The rear half of a robot's barrel-shaped trunk cover, 300 a year, keeps hands off the electronics and carries two 16 mm panel buttons, one of them the emergency stop. From the middle of the waist, with x left, y back and z up, it meets the front cover at y = 0 and screws to a frame face at y = 37 with M3 threads at (±72, z 58) and (±66, z 216); the buttons sit at (±28, z 228) with their faces at y = 84. A battery 174 mm wide passes through it from z = 100 to 184, a 50 mm fan blows at z = 56, shoulder drives with 61 mm rings leave at x = ±104, z = 227, tilted up 15°, leads leave at the seam through grommets with 8 mm necks (both sides at z = 168, the right also at z = 136), and the neck and waist stay open; it bears only pushes by hand, indoors.

The double curve, the bosses and the many openings suit a moulding, and the battery behind the wall calls for a flame-retardant grade. The wall is 2.5 mm, and the flanks lean by 1 in 40 so that the shell leaves the mould.

Four hollow bosses, 11 mm at the foot, reach in to the frame. Each ends in a 3 mm floor under the screw head, so the screws clamp plastic against metal and not across a gap.

The buttons need a flat seat on a curved back, so each gets a 32 mm pad with a 16.5 mm hole. The battery window leaves a little over 1 mm all round.

Seven slots of 4 × 40 mm face the fan. They open about 1,100 mm², close to the fan's own 1,240 mm², and are too narrow for a finger. The shoulder holes are 68 mm, half in each shell, and the seam is 0.3 mm wide.

The model, in build123d:

```python
"""Back shell."""

import math
from bisect import bisect
from functools import cache
from itertools import accumulate
from build123d import *

CLEAR = {2: 2.4, 2.5: 2.9, 3: 3.4, 4: 4.5, 5: 5.5, 6: 6.6}
SINK = {2: 4.6, 2.5: 5.5, 3: 6.5, 4: 8, 5: 10, 6: 11}
CHEEK_X = 26
CHEEK_T = 12
CHEEK_FRONT = -44
CHEEK_BACK = 30
SHOULDER_X, SHOULDER_Z, SHOULDER_TILT = 104, 227, 15  # output face of the left pitch drive
WALL, SEAM, DRAFT, PIN_DRAFT = 2.5, 0.3, 0.025, 0.012  # drafts are slopes
CHEST = [(-1.5, 76, 56, 64, 3), (14, 90, 66, 78, 3), (42, 99, 77, 88, 3.1), (95, 103, 84, 94, 3.2), (165, 106, 86, 97, 3.2),  # height, half width, back, front, fullness
         (208, 110, 84, 96, 3.2), (287, 110, 78, 88, 3.2)]
CHEST_ENDS = dict(start=(4, "flat"), end=(54, "dome"))
FLOOR_R = 3  # inside, where a shell's wall meets its flat floor
NECKLINE = ((0, 0, 55), (-22, -56, 28), (22, -56, 28))
FRAME_Y = 32
FRAME_T = 5
DECK_Z = 238
CHEST_SCREWS, BACK_SCREWS, BOSS_D, BOSS_FLOOR = ((86, 88), (86, 155)), ((72, 58), (66, 216)), 11, 3
SHOULDER_HOLE, ARMPIT_X, ARMPIT_Z, SERVICE_Z = 68, 105, 168, 136
GROMMET = (4.2, 8, 12, 1.5)  # bore, neck, flange, lip
BATTERY_W = 174
BATTERY_Z = (100, 162)
BATTERY_LUG = 184
FAN_Z = 56
VENTS, VENT_PITCH, VENT_W, VENT_L = 7, 9, 4, 40
BUTTON_X = 28
BUTTON_Z = 228
BUTTON_Y = 84
BUTTON_D = 16
BUTTON_PAD = 32


def sin(degrees):
    return math.sin(math.radians(degrees))


def cos(degrees):
    return math.cos(math.radians(degrees))


def facing(points, way):
    """Places of holes in a face that looks that way."""
    return [Plane(p, z_dir=way).location for p in points]


def drill(places, d, depth):
    with Locations(*places):
        Cylinder(d / 2, depth, align=(Align.CENTER, Align.CENTER, Align.MAX), mode=Mode.SUBTRACT)


def slab(face, z0, z1, mode=Mode.ADD, on=Plane.XY):
    extrude(on.offset(min(z0, z1)) * face, amount=abs(z1 - z0), dir=on.z_dir, mode=mode)


def pocket(face, z0, z1, on=Plane.XY):
    slab(face, z0, z1, Mode.SUBTRACT, on)


def belt(*circles):
    """The outline that runs anticlockwise round circles (x, y, r); a negative r is a hollow, and 0 a corner."""
    normals = [math.atan2(b[1] - a[1], b[0] - a[0]) - math.acos((a[2] - b[2]) / math.dist(a[:2], b[:2])) for a, b in zip(circles, circles[1:] + circles[:1])]
    at = lambda c, t: Vector(c[0] + c[2] * math.cos(t), c[1] + c[2] * math.sin(t))
    edges = []
    for k, c in enumerate(circles):
        start, end = normals[k - 1], normals[k]
        sweep = math.copysign((end - start) * math.copysign(1, c[2]) % math.tau, c[2])
        if c[2] and 1e-6 < abs(sweep) < math.tau - 1e-6:
            edges.append(Edge.make_three_point_arc(at(c, start), at(c, start + sweep / 2), at(c, end)))
        edges.append(Edge.make_line(at(c, end), at(circles[(k + 1) % len(circles)], end)))
    return Face(Wire(edges))


def panel(x0, x1, y0, y1, r=0):
    return belt((x0 + r, y0 + r, r), (x1 - r, y0 + r, r), (x1 - r, y1 - r, r), (x0 + r, y1 - r, r))


def section(x, y0, y1, z0, z1, n, mid, side, tilt):
    """Half the outline of a shell across X at x: y0 to y1 wide, from mid to z1 or z0. n: 2 is an ellipse, 3 is full. Its flanks and its plane lean, for draft."""
    half, high = (y1 - y0) / 2, (z1 if side > 0 else z0) - mid
    turns = [k * math.pi / 400 for k in range(401)]
    rise = [abs(math.sin(t)) ** (2 / n) * high if 0 < k < 400 else 0 for k, t in enumerate(turns)]
    fine = [Vector(x + tilt * side * (mid + h), (half - DRAFT * abs(h)) * math.copysign(abs(math.cos(t)) ** (2 / n), math.cos(t)), mid + h) for t, h in zip(turns, rise)]
    run = [0, *accumulate((b - a).length for a, b in zip(fine, fine[1:]))]
    spots = [(bisect(run, s := run[-1] * k / 12) - 1, s) for k in range(1, 12)]
    points = [fine[0], *(fine[i] + (fine[i + 1] - fine[i]) * ((s - run[i]) / (run[i + 1] - run[i])) for i, s in spots), fine[-1]]
    ways = [Vector(way * tilt, -DRAFT, way * side).normalized() * (run[-1] / 12) for way in (1, -1)]
    return Wire([Edge.make_spline(points, ways, parameters=list(range(13)), scale=False), Edge.make_line(fine[-1], fine[0])])


def rounded(row, depth, how):
    """Rows that close an end over depth: a dome, or flat with an edge of that radius."""
    x, y0, y1, z0, z1, n = row
    out = []
    for f in (0.12, 0.2, 0.3, 0.4, 0.5, 0.6, 0.7, 0.8, 0.87, 0.93, 0.97, 0.99, 1):
        shrink, edge = (f, 0) if how == "dome" else (1, abs(depth) * (1 - f))
        out.append((x + depth * (1 - math.sqrt(1 - f * f)), y0 * shrink + edge, y1 * shrink - edge, z0 * shrink + edge, z1 * shrink - edge, n))
    return out


def even(rows, count=32):
    """Rows at even steps, on curves that pass through the given ones and never overshoot them."""
    steps = [math.hypot(b[0] - a[0], max(abs(v - u) for u, v in zip(a[1:5], b[1:5]))) for a, b in zip(rows, rows[1:])]
    rates = [[(v - u) / h for u, v in zip(a, b)] for a, b, h in zip(rows, rows[1:], steps)]
    slopes = [rates[0], *([2 * p * q / (p + q) if p * q > 0 else 0 for p, q in zip(a, b)] for a, b in zip(rates, rates[1:])), rates[-1]]
    out = []
    for i in range(count):
        s, k = i * sum(steps) / (count - 1), 0
        while k < len(steps) - 1 and s > steps[k]:
            s, k = s - steps[k], k + 1
        t, h = s / steps[k], steps[k]
        out.append([(1 + 2 * t) * (1 - t) ** 2 * a + t * (1 - t) ** 2 * h * p + t * t * (3 - 2 * t) * b + t * t * (t - 1) * h * q for a, b, p, q in zip(rows[k], rows[k + 1], slopes[k], slopes[k + 1])])
    return out


def skin(rows, side, wall=0, y=0, start=None, end=None):
    """The front (1) or back (-1) half of an upright smooth body that is parted at y; with wall, the room inside, which reaches 1 past the parting."""
    rows = [(z, -half, half, -back, front, n) for z, half, back, front, n in rows]
    slope = lambda k, i: (rows[min(k + 1, len(rows) - 1)][i] - rows[max(k - 1, 0)][i]) / (rows[min(k + 1, len(rows) - 1)][0] - rows[max(k - 1, 0)][0])
    rows = [(r[0], *(r[i] + wall * math.hypot(1, slope(k, i)) * (1 if i % 2 else -1) for i in range(1, 5)), r[5]) for k, r in enumerate(rows)]
    for way, (depth, how) in ((1, start), (-1, end)):
        first, *rest = rows[::way]
        rows = (rounded((first[0] + way * wall, *first[1:]), way * max(depth - wall, FLOOR_R), how) + rest)[::way]
    upright = Plane((0, y, 0), x_dir=(0, 0, 1), z_dir=(0, -1, 0))
    low, high = rows[0][0], rows[-1][0]
    return Solid.make_loft([upright * section(*r, -side * bool(wall), side, DRAFT * (low + high - 2 * r[0]) / (high - low)) for r in even(rows)])


FRONT = Plane.XZ  # x across, y up; its z runs along -y


def shoulder_at(s):
    """The output of a shoulder pitch drive, with y forward."""
    out = Vector(s * cos(SHOULDER_TILT), 0, sin(SHOULDER_TILT))
    return Plane((s * SHOULDER_X, 0, SHOULDER_Z), Vector(0, -1, 0).cross(out), out).location


def both(points):
    return [(s * x, y) for x, y in points for s in (1, -1)]


@cache
def chest_skin(side, wall=0):
    return skin(CHEST, side, wall, **CHEST_ENDS)


def fore_aft(points, y, side):
    """Places on a face that looks forward (1) or back (-1), from points (x, z)."""
    return facing([(x, y, z) for x, z in points], (0, -side, 0))


def tapers(places, d, length, slope=PIN_DRAFT, within=None):
    """Cones that stand on the places and widen from d; within: the solid that they end in."""
    with BuildPart(mode=Mode.PRIVATE) as cones:
        with Locations(*places):
            Cone(d / 2, d / 2 + slope * length, length, align=(Align.CENTER, Align.CENTER, Align.MIN))
        if within:
            add(within, mode=Mode.INTERSECT)
    return cones.part


def screw_bosses(places, within, floor=BOSS_FLOOR):
    """Hollow bosses from the places to the shell's wall, for M3 screws that go in from outside."""
    add(tapers(places, BOSS_D, 70, within=within))
    add(tapers([p * Pos(0, 0, floor) for p in places], SINK[3], 70), mode=Mode.SUBTRACT)
    drill([p * Pos(0, 0, floor) for p in places], CLEAR[3], floor)


def shell_screws(side):
    return fore_aft(both(CHEST_SCREWS if side > 0 else BACK_SCREWS), -side * (FRAME_Y + FRAME_T), side)


OUTLETS = facing([(ARMPIT_X, 0, ARMPIT_Z)], (1, 0, 0)) + facing([(-ARMPIT_X, 0, ARMPIT_Z), (1 - ARMPIT_X, 0, SERVICE_Z)], (-1, 0, 0))


def seam_openings():
    """What is cut from both shells along their seam: neckline, waist, shoulders, and the outlets of three leads."""
    half = CHEEK_X + CHEEK_T / 2 + 1
    with BuildPart(mode=Mode.PRIVATE) as openings:
        slab(belt(*NECKLINE), DECK_Z, 330)
        slab(belt((2 - half, CHEEK_FRONT + 1, 2), (half - 2, CHEEK_FRONT + 1, 2), (half + 1, 0, 0), (half - 2, CHEEK_BACK - 1, 2), (2 - half, CHEEK_BACK - 1, 2), (-half - 1, 0, 0)), -40, 6)
        for places, d in (([shoulder_at(s) for s in (1, -1)], SHOULDER_HOLE), (OUTLETS, GROMMET[1])):
            with Locations(*(p * Pos(0, 0, -20) for p in places)):
                Cylinder(d / 2, 80, align=(Align.CENTER, Align.CENTER, Align.MIN))
    return openings.part


def trunk_shell(side):
    add(chest_skin(side, WALL), mode=Mode.SUBTRACT)
    screw_bosses(shell_screws(side), chest_skin(side, WALL / 2))
    pocket(panel(-150, 150, -SEAM / 2 - (side < 0) * 2, SEAM / 2 + (side > 0) * 2), -5, 300)
    add(seam_openings(), mode=Mode.SUBTRACT)


BUTTONS = both([(BUTTON_X, BUTTON_Z)])

with BuildPart() as shell:
    add(chest_skin(-1))
    add(tapers(fore_aft(BUTTONS, BUTTON_Y, 1), BUTTON_PAD, 20, 4 * DRAFT))  # flat pads for the buttons
    trunk_shell(-1)
    add(tapers(fore_aft(BUTTONS, BUTTON_Y - WALL, 1), BUTTON_PAD - 2 * WALL, 20, 4 * DRAFT), mode=Mode.SUBTRACT)
    drill(fore_aft(BUTTONS, BUTTON_Y, -1), BUTTON_D + 0.5, 4)
    extrude(FRONT.offset(-100) * panel(-BATTERY_W / 2 - 1, BATTERY_W / 2 + 1, BATTERY_Z[0] - 1, BATTERY_LUG + 1, 7), amount=60, dir=(0, -1, 0), taper=-1, mode=Mode.SUBTRACT)
    with BuildSketch(FRONT.offset(-100)):
        with Locations((0, FAN_Z)), GridLocations(VENT_PITCH, 1, VENTS, 1):
            SlotOverall(VENT_L, VENT_W, rotation=90)
    extrude(amount=40, mode=Mode.SUBTRACT)

result = shell.part
```
